A robot's payload deck stands on posts above its drum, and a lidar looks out between them. This post goes where the deck's lower plate is closed above it or carries the emergency stop switch.

Heights are from the drum cover's top face.

- Drum cover: 3 mm thick, with a 23.4 mm hole on the post's axis.
- Deck plate: underside at 27 mm.
- Both plates have three 4.5 mm holes on a 16 mm radius, 120 degrees apart. Below one of them stands an M4 threaded column.
- Stop switch: 16 mm body reaching 22 mm below the deck plate, with a nut 19 mm across flats and 3 mm high. Its lead's plug, 17.4 x 5.8 mm, must pass down through the post.
- The lidar's opening begins 20.5 mm from the axis.
- Over the post beside the lidar, a screw's head 7.6 mm across and 2.2 mm high hangs below the deck plate, 5 mm off the axis.
- The post must stay on the cover when the deck is off.
- Load: up to 600 N down.
- 1,800 a year, visible.

The post has to be slim for the lidar yet hollow for the switch. The opening beside it allows a 20.5 mm radius, so it is 40 mm across. The plug's diagonal is 18.3 mm, so the bore is 20. That is a short length of 6061 tube, turned and anodised black.

At the foot a 23 mm pilot, 2.8 mm long, centres the post in the cover and stays within its thickness. The head is flat, as the plate above has no hole for a pilot. There a pocket 24 mm wide and 4 mm deep takes the switch's nut, which measures 21.9 mm over its corners.

One 4.5 mm hole goes right through, for a long screw into the column below. The other two places are tapped M4, 11.5 mm deep from each end, so cover and deck are screwed on separately and the post stays put when the deck comes off.

The weakest ring, at the pocket, has about 760 mm², so 600 N makes 0.8 MPa.

CAD program (build123d, mm):

```python
"""Flush post. The lower deck plate stays shut over the front and rear posts; the pocket takes the stop switch's nut or a screw's head."""

import math
from build123d import *

DRUM_TOP = 263
LOWER_Z = 290
POST_D, POST_H = 40, LOWER_Z - DRUM_TOP
POST_BORE, POST_BOLT_R, POST_THREAD = 20, 16, 11.5  # every plug of the deck passes the bore
POST_PILOT_D = 23
POST_PILOTS = (2.8, 5)
NUT_POCKET = (24, 4)  # for the stop switch's nut
EDGE_BREAK = 0.4
LEAD_IN = 0.6
CLEAR = {3: 3.4, 4: 4.5, 5: 5.5, 6: 6.6}


def turned(points, angle):
    """Points (x, y) turned about the post's axis."""
    c, s = math.cos(math.radians(angle)), math.sin(math.radians(angle))
    return [(x * c - y * s, x * s + y * c) for x, y in points]


def circles(*sets):
    """A sketch of holes, from (diameter, places) pairs."""
    with BuildSketch() as holes:
        for d, places in sets:
            with Locations([tuple(p[:2]) for p in places]):
                Circle(d / 2)
    return holes.sketch


def revolved(*profile):
    """A round body about Z from its (radius, z) corners."""
    with BuildPart() as body:
        with BuildSketch(Plane.XZ):
            with BuildLine():
                Polyline(*profile, close=True)
            make_face()
        revolve(axis=Axis.Z)
    return body.part


def bored(d, lead_ins, *outline):
    """A turned outline, given from its top down, with a hole through it and a lead-in at none, the top one or both of its ends."""
    with BuildPart() as body:
        add(revolved((0, outline[0][1]), *outline, (0, outline[-1][1])))
        Hole(d / 2)
        if lead_ins:
            chamfer(body.edges().filter_by(GeomType.CIRCLE).group_by(SortBy.RADIUS)[0].sort_by(Axis.Z)[-lead_ins:], EDGE_BREAK)
    return body.part


def post_end(face, way, pilot):
    """One end of a post, from the tip of its pilot out to the broken edge."""
    r, tip = POST_PILOT_D / 2, face + way * pilot
    return [(r - LEAD_IN, tip), (r, tip - way * LEAD_IN), (r, face)] * bool(pilot) + [(POST_D / 2 - EDGE_BREAK, face), (POST_D / 2, face - way * EDGE_BREAK)]


POST_FOOT = post_end(0, -1, POST_PILOTS[0])
FLUSH_POST_HEAD = post_end(POST_H, 1, 0)
POST_TAPS = [turned([(POST_BOLT_R, 0)], a)[0] for a in (120, 240)]


def post(head):
    """Two screws fix it to the drum cover before the deck goes on; the third hole passes the screw into its column."""
    with BuildPart() as body:
        add(bored(POST_BORE, 2, *head, *POST_FOOT[::-1]))
        with Locations((POST_BOLT_R, 0)):
            Hole(CLEAR[4] / 2)
        for z, way in ((0, 1), (POST_H, -1)):
            extrude(Plane.XY.offset(z) * circles((4, POST_TAPS)), way * POST_THREAD, mode=Mode.SUBTRACT)
    return body.part


with BuildPart() as body:
    add(post(FLUSH_POST_HEAD))
    with Locations((0, 0, POST_H)):
        Hole(NUT_POCKET[0] / 2, NUT_POCKET[1])

result = body.part
```
